A robot arm stands on a pedestal in the middle of a welded steel base. This part stiffens the base under the deck, across its width, and passes the pedestal's load to the two side skirts.

- Skirts: inner faces 564 mm apart, lower edges 35 mm above the floor.
- Deck: underside 203 mm above the floor.
- The pedestal's sole is 300 mm square. One part stands just outside it at the front, one at the rear.
- Load on each: 5.5 kN up or down at mid-span, reversing as the arm swings.
- The front one also meets two 16 mm foot plates, one in each corner by the skirts, with undersides 68 mm above the floor.
- Cables and an air hose cross below; keep the lowest 40 mm above the floor free.
- Dry indoor hall.
- 400 a year.

The load is bending across a 564 mm span, so depth does the work and a flat plate on edge is enough. I laser-cut it from 6 mm S235, which welds directly to deck and skirts.

It fills the width between the skirts and runs from the deck down to 55 mm above the floor, so it is 148 mm deep. Treated as a simple beam, it sees 5,500 x 564 / 4 = 776 N m. Its section modulus is 6 x 148² / 6 = 21,900 mm³, which gives 35 MPa. That is low enough for welded steel under reversing load.

The lower edge stays 20 mm above the skirts' edges and leaves room for the cables. It still reaches 13 mm below the foot plates, so these can be welded to its face. There are no holes or flanges, and the same plate serves front and rear.

The model, in CadQuery:

```python
"""Base rib. Carries the pedestal's moment to the skirts. Drawn lying flat: x runs across the base from its middle, y is the height above the floor"""

import cadquery as cq

DECK_Z, DECK_T, SKIRT_Z, SKIRT_T = 215, 12, 35, 6
BASE_W = 576
RIB_Z = SKIRT_Z + 20

thickness = SKIRT_T

result = (
    cq.Workplane("XY")
    .moveTo(0, (RIB_Z + DECK_Z - DECK_T) / 2)
    .rect(BASE_W - 2 * SKIRT_T, DECK_Z - DECK_T - RIB_Z)
    .extrude(thickness)
)
```
